A wheelchair assist's wheel carries 24 free rollers, in two rows of 12. Each roller needs a holder that can be changed singly: 4,800 a year.

Datum: wheel centre, z along the axle, radii from it, in mm.

- The roller's axis is tangential, at radius 113, z 15. It is 28 thick in the middle and 45.2 long over its bushes, on a pin 6 x 58 that must not turn; the last 4.5 of one end is knurled.
- One holder may fill 30° of the wheel. Its neighbours are identical.
- It sits on a drum of radius 87, between a flange at z 2 and a hub cover at z 16.5. Both reach radius 97. Outside the cover lies a rim ring of radius 97.5, from z 18.5 to 22.5.
- Two M4 screws pass along z at radius 92, 7.5° either side of the roller's middle.
- The tread's radius is 127 and it sinks 2 under load.

Loads: 440 N toward the axle; along the roller's axis 185 N on a slope and 300 N at peak. Water and grit throughout.

At 4,800 a year a small mould pays, so the fork is moulded in PA6-GF30, which is stiff and doesn't rust. The mould opens along the wheel's axle and parts in the roller's axis, with 1.2° of draft. Side cores from both ends shape the mitred faces, which have no draft, form the pin's holes and hollow the collars, which evens the walls. The holes are 5.96, so they grip the pin, and its knurl bites in one of them.

The collars stand 45.6 apart and leave the roller 0.2 at each end. They are domed and set 2.3 inward of the roller's axis. Their highest point is at radius 123.7, so 1.3 mm remains to the floor when the tread sinks 2.

Each collar's stem is 21 wide and about 3.8 thick near its root. If one stem took the slope's 185 N alone, it would see 185 × 13.6/50.5 = 50 MPa, and 81 at peak. The second stem shares this. The ends are mitred at 15°, each 0.03 short of the joint line, so a bending stem soon leans on the next fork.

Two bosses take the rim screws.

The part in CadQuery (millimetres):

```python
"""Roller fork."""

import math
import cadquery as cq

ROLLERS, ROW_Z, ROLLER_AXIS_R = 12, 15, 113
FORK_HALF = 22.8
FORK_R = 10.6
COLLAR_DROP = 2.3  # the forks' collars stand inward of the rollers' axes, 3 under the tread, which sinks 2 under load
ROLLER_PIN_D = 6
RIM_R = (85.5, 97.5)
RIM_HOLE_R = 92
DRUM_R, DRUM_Z, DRUM_FLANGE_Z = (84, 87), 16.5, 2


def polar(radius, angle, centre=(0, 0)):
    return (centre[0] + radius * math.cos(math.radians(angle)), centre[1] + radius * math.sin(math.radians(angle)))


def at(origin, way, across):
    """The place whose z points along way."""
    return cq.Location(cq.Plane(origin=origin, xDir=across, normal=way))


def outline(z, *corners):
    """A closed outline through corners (x, y) at height z."""
    return cq.Workplane("XY", origin=(0, 0, z)).polyline(corners).close()


def drafted(profile, height, draft):
    """Extrudes an outline along z with sharp corners; it narrows by draft per height."""
    start = profile.val()
    end = start.offset2D(-abs(height) * draft, "intersection")[0].translate(cq.Vector(0, 0, height))
    return cq.Workplane(obj=cq.Solid.makeLoft([start, end]))


def block(xs, ys, zs):
    return cq.Workplane("XY", origin=(xs[0], ys[0], zs[0])).box(xs[1] - xs[0], ys[1] - ys[0], zs[1] - zs[0], centered=False)


def spin(profile):
    """Revolves corners (r, z) about z."""
    return cq.Workplane("XZ").polyline(profile).close().revolve(360, (0, 0, 0), (0, 1, 0))


DRAFT = math.tan(math.radians(1.2))
FORK_BASE_Y, FORK_WALL = 98.4, 2.6
STEM_Z, STEM_ROOT = (4, 25), 2  # a stem is 21 x 3.8 at its root: 50 MPa if it bore the slope's whole pull alone, 25 if the fork's two stems share it


def mitres():
    """The wedge of the wheel that one fork fills."""
    slope = math.tan(math.pi / ROLLERS)
    return outline(0, *[(s * (y * slope - 0.03), y) for s, y in ((-1, 60), (1, 60), (1, 150), (-1, 150))]).extrude(30)


def fork_core(s):
    """What the mould's side core takes out of one collar: the pin's hole, and a half ring that evens the walls."""
    x = FORK_HALF + FORK_WALL + 0.4
    inner, outer = ROLLER_PIN_D / 2 + 2.2, ROLLER_PIN_D / 2 + 4.4
    core = (
        spin([(inner, x), (outer, x), (outer + 9 * DRAFT, x + 9), (inner - 9 * DRAFT, x + 9)])
        .cut(block((-10, 10), (0, 10), (0, 40)))
        .union(spin([(0, FORK_HALF - 1), (ROLLER_PIN_D / 2 - 0.02, FORK_HALF - 1), (ROLLER_PIN_D / 2 - 0.02, 36), (0, 36)]))
    )
    return cq.Workplane(obj=core.val().moved(at((0, ROLLER_AXIS_R, ROW_Z), (s, 0, 0), (0, 0, -s))))


def fork_hole(s):
    """The room of one rim screw."""
    return spin(
        [(0, DRUM_FLANGE_Z), (2.15, DRUM_FLANGE_Z), (2.15 + 15 * DRAFT / 2, DRUM_FLANGE_Z + 15), (0, DRUM_FLANGE_Z + 15)]
    ).translate((*polar(RIM_HOLE_R, 90 + s * 90 / ROLLERS), 0))


def fork_collar(s):
    """Domed, along x from the roller's end."""
    collar = (
        cq.Workplane("XZ")
        .moveTo(FORK_R, 0)
        .threePointArc((FORK_R - 0.7, 5), (FORK_R - 3.8, 11.5))
        .lineTo(0, 11.5)
        .lineTo(0, 0)
        .close()
        .revolve(360, (0, 0, 0), (0, 1, 0))
    )
    place = at((s * (FORK_HALF - 0.5), ROLLER_AXIS_R - COLLAR_DROP, ROW_Z), (s, 0, 0), (0, 0, s))
    return cq.Workplane(obj=collar.val().moved(place))


def fork_stem():
    """It carries a collar; its end wall runs down the mitre to the drum."""
    y, heel = FORK_BASE_Y, FORK_HALF - STEM_ROOT
    inside = lambda height: (height * math.tan(math.pi / ROLLERS) - FORK_WALL, height)
    shank = [(32, 106), (heel, 106), (heel, y)]
    upper = outline(ROW_Z, (12, y), (12, 92), (32, 92), *shank).extrude(STEM_Z[1] - ROW_Z, taper=1.2)
    lower = drafted(
        outline(ROW_Z, (heel, y - FORK_WALL), inside(y - FORK_WALL), inside(82), (32, 82), *shank[:2]),
        STEM_Z[0] - ROW_Z,
        DRAFT,
    )
    return upper.union(lower)


def fork_blank():
    """A roller's fork, with the roller on +y; the mould parts in the roller's axis."""
    y, lean = FORK_BASE_Y, 10 * DRAFT
    fork = block((-30, 30), (80, y - 1), (DRUM_Z - FORK_WALL, DRUM_Z))  # foot
    wall = (
        cq.Workplane("YZ")
        .polyline([(y, ROW_Z), (y - 0.05, DRUM_Z), (y - FORK_WALL, DRUM_Z), (y - FORK_WALL, ROW_Z), (y - FORK_WALL + lean, 5), (y - lean, 5)])
        .close()
        .extrude(30, both=True)
    )
    fork = fork.union(wall)
    for s in (-1, 1):
        boss = spin([(0, DRUM_FLANGE_Z), (4.1, DRUM_FLANGE_Z), (4.1 + 13 * DRAFT, DRUM_FLANGE_Z + 13), (0, DRUM_FLANGE_Z + 13)])
        fork = fork.union(boss.translate((*polar(RIM_HOLE_R, 90 + s * 90 / ROLLERS), 0)))
        x = polar(RIM_HOLE_R, 90 - s * 90 / ROLLERS)[0]
        tie = outline(ROW_Z, (x - 3, 92), (x + 3, 92), (x + 3, y - 1.5), (x - 3, y - 1.5))
        fork = fork.union(drafted(tie, 5 - ROW_Z, DRAFT))  # ties the boss to the wall
        pocket = outline(ROW_Z - 1, (x - 3, y - 0.7), (x + 3, y - 0.7), (x + 4.5, y + 0.5), (x - 4.5, y + 0.5))
        fork = fork.cut(drafted(pocket, 5 - ROW_Z, -DRAFT))  # and evens it there
        fork = fork.union(fork_collar(s))
    stem = fork_stem()
    fork = fork.union(stem).union(stem.mirror("YZ"))
    gap = (
        cq.Workplane("XY", origin=(0, 0, ROW_Z))
        .moveTo(-FORK_HALF, 130)
        .lineTo(-FORK_HALF, y + STEM_ROOT)
        .tangentArcPoint((-FORK_HALF + STEM_ROOT, y), relative=False)
        .lineTo(FORK_HALF - STEM_ROOT, y)
        .tangentArcPoint((FORK_HALF, y + STEM_ROOT), relative=False)
        .lineTo(FORK_HALF, 130)
        .close()
    )
    for way in (1, -1):  # the roller's room
        fork = fork.cut(drafted(gap, way * ROW_Z, -DRAFT))
    drum = spin([(0, 0), (DRUM_R[1] + 0.2, 0), (DRUM_R[1] + 0.2, DRUM_Z), (RIM_R[1] + 0.1, DRUM_Z), (RIM_R[1] + 0.1 + 10 * DRAFT, DRUM_Z + 10), (0, DRUM_Z + 10)])
    return fork.cut(drum).intersect(mitres()).cut(fork_hole(-1)).cut(fork_hole(1))


result = fork_blank().cut(fork_core(-1)).cut(fork_core(1))
```
